Lower half of a wind sensor's head. A cup rotor turns below it. Datum: rotor axis and the seam (z = 0).

- Two 3 x 8 x 4 bearings, outer faces at z = -34 and -3.
- Rotor: top at z = -36, with a collar of radius 14.8 up to -33. No rubbing seal.
- Magnet disc inside: radius 8.5, z = 1.3 to 4.5.
- Upper half: bore radius 24.87 at z = 8 to 10.7, and at least 25.35 below 6.5; three screw posts at radius 12.5 (0, 110, 240 degrees).
- Board: underside z = 7.4, 5 mm holes at those posts.
- Arm: 12.7 mm tube falling 20 degrees aft, axis crossing the seam 23 mm aft, ending 27.5 mm aft. M3 screws from above clamp it at 31.5 and 44 mm aft, 12 mm each side.
- Lead bush: 7.8 mm shank, 4.4 mm long, 11 mm inner flange.
- IP66, sun, salt; must breathe. 12 N side load. 3,000 yearly.

Sun and salt suggest ASA. Injection moulding along the axis puts both bearing seats into one tower, in line; only the bush's hole needs a slide. The rings slip into 8.08 mm seats and are bonded.

The skirt ends at z = -35, 1 mm above the rotor, and surrounds its collar as a labyrinth. Besides the tower and the screw wells, the floor has only a 1.5 mm vent hole above that collar, to be covered inside by a membrane.

At the top, a spigot of 23.7 mm radius carries a 1.5 mm O-ring; the 1.17 mm gap to the upper half's bore squeezes it 22 percent. Three posts end in 4.85 mm spigots that locate the board. Case screws rise through them from wells that rubber plugs can seal; the posts clear the magnet disc by 0.6 mm.

The arm's half socket has four bosses with pockets for M3 nuts. A flat, upright wall 4.3 mm thick takes the bush, so its flange seats squarely.

The part in FreeCAD (millimetres):

```python
"""Lower shell."""

import FreeCAD as App
import Part
from FreeCAD import Vector
from math import cos, radians, sin, sqrt, tan

DRAFT, BLEND = 1, 1
ARM_D, ARM_ANGLE = 12.7, 20
SLOPE = tan(radians(ARM_ANGLE))
ALONG, ACROSS = Vector(1, 0, SLOPE).normalize(), Vector(-SLOPE, 0, 1).normalize()
HEAD_R, WALL, SEAM_GAP = 27.3, 2.2, 0.3
DECK_R, DECK_Z, UPPER_ARC = 24.3, 22.5, 90
SKIRT_R, SKIRT_Z, LOWER_ARC = 18, -35, 73
FLOOR_Z = -32
LAP_R, LAP_PLAY, LEDGE_Z, LIP_Z = 24.85, 0.15, 8.5, 10.5  # lap joint
MOUTH_R = 25.35
MOUTH_Z = 6.5
GLAND_W = 1.15
LIP_T = 1
POST_R, POST_D, POST_ANGLES = 12.5, 6.8, (0, 110, 240)  # uneven, so that the board fits one way
SPIGOT_PLAY, SPIGOT_H = 0.15, 1.4  # on the lower posts, in the board's holes
WELL_D = 6
WELL_Z = -6
VENT_HOLE, VENT_R, VENT_ANGLE = 1.5, 14.5, 300  # in the floor, over the rotor's collar, which screens it from the drain holes in the rotor
KINK_X, SOCKET_D, SOCKET_L = -23, 20.5, 30
BOSS_X, BOSS_Y, BOSS_W, BOSS_H = (-44, -31.5), 12, 9, {1: 5.5, -1: 7.5}
WEB_Y, WEB_STEP = 13.5, 1.3
NUT_SEAT = -3.4
BUSH_X, BUSH_HOLE, BUSH_L = -26, 7.5, 4.3  # the wall that the lead passes
FLANGE_D = 11
BUSH_Z = (BUSH_X - KINK_X) * SLOPE
BEARING_D = 8
BEARING_W = 4
TOWER_D, TOWER_BORE = 11.6, 6.8
SEAT_PLAY = 0.08
CUP_TOWER = (-34, -3)
BOARD_T = 1.6
BOARD_TOP = 9
BOARD_HOLE = 5
BOARD_Z = BOARD_TOP - BOARD_T
FLANGE_X = BUSH_X + BUSH_L
ORIGIN, Y_AXIS, Z_AXIS = Vector(0, 0, 0), Vector(0, 1, 0), Vector(0, 0, 1)
SOCKET_SPLIT = App.Placement(Vector(KINK_X, 0, 0), App.Rotation(Y_AXIS, -ARM_ANGLE))
SOCKET_AXIS = App.Placement(Vector(KINK_X, 0, 0), App.Rotation(Y_AXIS, ACROSS * -1, ALONG * -1, "ZXY"))
POSTS = [(POST_R * cos(radians(a)), POST_R * sin(radians(a))) for a in POST_ANGLES]
BOSSES = [(x, side * BOSS_Y, (x - KINK_X) * SLOPE) for x in BOSS_X for side in (-1, 1)]


def lean(height, degrees=DRAFT):
    return abs(height) * tan(radians(degrees))


def path(*corners):
    """Straight edges through corners (r, z)."""
    return Part.makePolygon([Vector(r, 0, z) for r, z in corners]).Edges


def bulge(low, high, radius):
    """An arc between two corners (r, z) that bows away from z."""
    start, end = Vector(low[0], 0, low[1]), Vector(high[0], 0, high[1])
    chord = end - start
    sagitta = radius - sqrt(radius**2 - (chord.Length / 2) ** 2)
    outward = Vector(chord.z, 0, -chord.x).normalize()
    return Part.Arc(start, (start + end) * 0.5 + outward * sagitta, end).toShape()


def revolved(edges):
    return Part.Face(Part.Wire(edges)).revolve(ORIGIN, Z_AXIS, 360)


def turned(*outline):
    """A body of revolution about z, from corners (r, z)."""
    return revolved(path(*outline, outline[0]))


def pin(d, start, end, draft=0.6):
    """A round pin on z that is d across at its end and widens toward its start."""
    return turned((0, start), (d / 2 + lean(end - start, draft), start), (d / 2, end), (0, end))


def ridge(width, length, height, degrees=DRAFT):
    """A bar along y whose flanks lean inward from z = 0 to its height."""
    half, y = width / 2, -length / 2
    top = half - lean(height, degrees)
    corners = [Vector(-half, y, 0), Vector(half, y, 0), Vector(top, y, height), Vector(-top, y, height)]
    return Part.Face(Part.makePolygon(corners + corners[:1])).extrude(Vector(0, length, 0))


def block(length, width, height, degrees=DRAFT):
    """A block centred on z whose four sides lean inward from z = 0 to its height."""
    ends = ridge(length, 2 * width, height, degrees)
    flanks = ridge(width, 2 * length, height, degrees).rotated(ORIGIN, Z_AXIS, 90)
    return ends.common(flanks)


def beyond_seam(side, gap=SEAM_GAP / 2, reach=90):
    """All that lies above (1) or below (-1) the seam of the head."""
    outline = [(KINK_X - reach, -reach * SLOPE), (KINK_X, 0), (reach, 0), (reach, side * reach), (KINK_X - reach, side * reach)]
    corners = [Vector(x, -reach, z + side * gap) for x, z in outline]
    return Part.Face(Part.makePolygon(corners + corners[:1])).extrude(Vector(0, 2 * reach, 0))


def socket_bosses(side):
    """Two screw bosses and the web between them, on each flank of the socket."""

    def level(x):
        return Vector(x, 0, (x - KINK_X) * SLOPE - side * 4)

    def within(step):
        """All that lies on the socket's side of the bosses' ends, less a step."""
        z = side * (BOSS_H[side] * ALONG.x - step)
        corners = [Vector(x, y, z) for x, y in ((-100, -100), (100, -100), (100, 100), (-100, 100))]
        body = Part.Face(Part.makePolygon(corners + corners[:1])).extrude(Vector(0, 0, -side * 100))
        body.Placement = SOCKET_SPLIT
        return body

    web = (
        block(BOSS_X[1] - BOSS_X[0], 2 * WEB_Y, side * 20)
        .translated(level(sum(BOSS_X) / 2))
        .common(within(WEB_STEP))
    )
    round_end = Part.makeCone(BOSS_W / 2, BOSS_W / 2 - lean(20), 20, Vector(0, BOSS_Y, 0), Vector(0, 0, side), 180)
    slot = (
        ridge(BOSS_W, 2 * BOSS_Y, side * 20)
        .multiFuse([round_end, round_end.rotated(ORIGIN, Z_AXIS, 180)])
        .removeSplitter()
    )
    outer, inner = [slot.translated(level(x)) for x in BOSS_X]
    bosses = outer.fuse(inner).common(within(0))
    rims = [
        edge
        for face in bosses.Faces
        if isinstance(face.Surface, Part.Plane) and face.normalAt(0, 0).cross(ACROSS).Length < 1e-5
        for edge in face.Edges
    ]
    return bosses.makeFillet(0.5, rims).fuse(web)


def arm_seat(d, start, end):
    seat = Part.makeCylinder(d / 2, end - start, Vector(0, 0, start))
    seat.Placement = SOCKET_AXIS
    return seat


def shell_outside(side):
    """The egg and the socket that blends into it, above (1) or below (-1) the seam."""
    egg = revolved(
        path((DECK_R, DECK_Z), (0, DECK_Z), (0, SKIRT_Z), (SKIRT_R, SKIRT_Z))
        + [
            bulge((SKIRT_R, SKIRT_Z), (HEAD_R, 0), LOWER_ARC),
            bulge((HEAD_R, 0), (DECK_R, DECK_Z), UPPER_ARC),
        ]
    )
    body = egg.fuse(arm_seat(SOCKET_D, -8, SOCKET_L))
    joint = [edge for edge in body.Edges if not edge.Degenerated and isinstance(edge.Curve, Part.BSplineCurve)]
    return body.makeFillet(BLEND, joint).fuse(socket_bosses(side)).common(beyond_seam(side))


def bearing_bore(tower):
    """Two straight bearing seats with lead-ins, back to back."""
    (low, high), middle = tower, sum(tower) / 2
    seat, free = (BEARING_D + SEAT_PLAY) / 2, TOWER_BORE / 2

    def half(end, way):
        return [(0, end), (seat + 0.2, end), (seat, end + way * 0.4), (seat, end + way * BEARING_W), (free, end + way * BEARING_W)]

    return turned(*half(low, 1), (free - lean(middle - low - BEARING_W), middle), *half(high, -1)[::-1])


tower, floor, lip = TOWER_D / 2, FLOOR_Z + WALL, LAP_R - GLAND_W
inner, lap, mouth, skirt = lip - LIP_T, LAP_R - LAP_PLAY, MOUTH_R - LAP_PLAY, SKIRT_R - 1.6
spigot, spigot_top = (BOARD_HOLE - SPIGOT_PLAY) / 2, BOARD_Z + SPIGOT_H

room = revolved(
    path(
        (inner - 0.3, -16),
        (inner, LIP_Z + 1),
        (0, LIP_Z + 1),
        (0, CUP_TOWER[1]),
        (tower, CUP_TOWER[1]),
        (tower + 0.3, floor),
        (SKIRT_R + 0.4, floor),
    )
    + [bulge((SKIRT_R + 0.4, floor), (inner - 0.3, -16), LOWER_ARC)]
)
post = (
    pin(WELL_D + 2.9, FLOOR_Z, WELL_Z + WALL)
    .fuse(pin(POST_D, WELL_Z, BOARD_Z))
    .fuse(turned((0, BOARD_Z), (spigot, BOARD_Z), (spigot, spigot_top - 0.5), (spigot - 0.35, spigot_top), (0, spigot_top)))
)
for x, y in POSTS:
    room = room.cut(post.translated(Vector(x, y, 0)))
rib = block(HEAD_R, 1.7, 20, 0.6).translated(Vector(HEAD_R / 2, 0, FLOOR_Z))
for angle in POST_ANGLES:
    room = room.cut(rib.rotated(ORIGIN, Z_AXIS, angle))
# a flat for the bush's flange
flat = block(10, HEAD_R, BUSH_Z + FLANGE_D / 2 + 0.5 - FLOOR_Z, 0.6).translated(
    Vector(FLANGE_X + lean(BUSH_Z - FLOOR_Z, 0.6) - 5, 0, FLOOR_Z)
)
room = room.cut(flat)

bush_face = App.Placement(Vector(BUSH_X, 0, BUSH_Z), App.Rotation(Z_AXIS, Vector(1, 0, -lean(1, 0.6))))
behind_bush_face = Part.makeBox(80, 80, 80, Vector(-40, -40, 0))
behind_bush_face.Placement = bush_face
skirt_room = turned(
    (0, SKIRT_Z), (skirt, SKIRT_Z), (skirt - 0.1, FLOOR_Z), (tower + 0.1, FLOOR_Z), (tower, CUP_TOWER[0]), (0, CUP_TOWER[0])
)
tower_foot = [
    edge
    for edge in skirt_room.Edges
    if not edge.Degenerated and isinstance(edge.Curve, Part.Circle) and abs(edge.Curve.Radius - tower - 0.1) < 0.01
]
skirt_room = skirt_room.makeFillet(0.6, tower_foot)
bush_hole = pin(BUSH_HOLE, -1, BUSH_L + 2.5).rotated(ORIGIN, Y_AXIS, 90).translated(Vector(BUSH_X, 0, BUSH_Z))
vent = pin(VENT_HOLE, floor, FLOOR_Z).translated(Vector(VENT_R, 0, 0)).rotated(ORIGIN, Z_AXIS, VENT_ANGLE)
# carries the cable bush; turned so that the cylinder's own seam edge lies inside the shell
bush_wall = arm_seat(ARM_D - 0.4, -3, 9).rotated(Vector(KINK_X, 0, 0), ALONG, -90).common(behind_bush_face)

shell = (
    shell_outside(-1)
    .cut(skirt_room)
    .cut(arm_seat(ARM_D, 0, SOCKET_L + 1).cut(behind_bush_face))
    .fuse(turned((0, -3), (mouth + 0.1, -3), (mouth, MOUTH_Z - 0.5), (lap, LEDGE_Z - 1), (lap - 0.02, LEDGE_Z), (lip + 0.02, LEDGE_Z), (lip - 0.02, LIP_Z), (0, LIP_Z)))
    .fuse(bush_wall)
    .cut(room)
    .cut(bush_hole)
    .cut(bearing_bore(CUP_TOWER))
)
for x, y in POSTS:
    shell = shell.cut(pin(WELL_D, FLOOR_Z, WELL_Z).translated(Vector(x, y, 0)))
    shell = shell.cut(pin(3.1, WELL_Z, BOARD_TOP).translated(Vector(x, y, 0)))
shell = shell.cut(vent)

# pockets for M3 nuts
flats = ridge(5.6 + 2 * lean(8, 0.6), 20, 8, 0.6)
pocket = flats.common(flats.rotated(ORIGIN, Z_AXIS, 60)).common(flats.rotated(ORIGIN, Z_AXIS, 120))
for x, y, z in BOSSES:
    shell = shell.cut(pin(3.4, 3, NUT_SEAT).translated(Vector(x, y, z)))
    shell = shell.cut(pocket.translated(Vector(x, y, z + NUT_SEAT - 8)))

result = shell.removeSplitter()
Part.show(result)
```
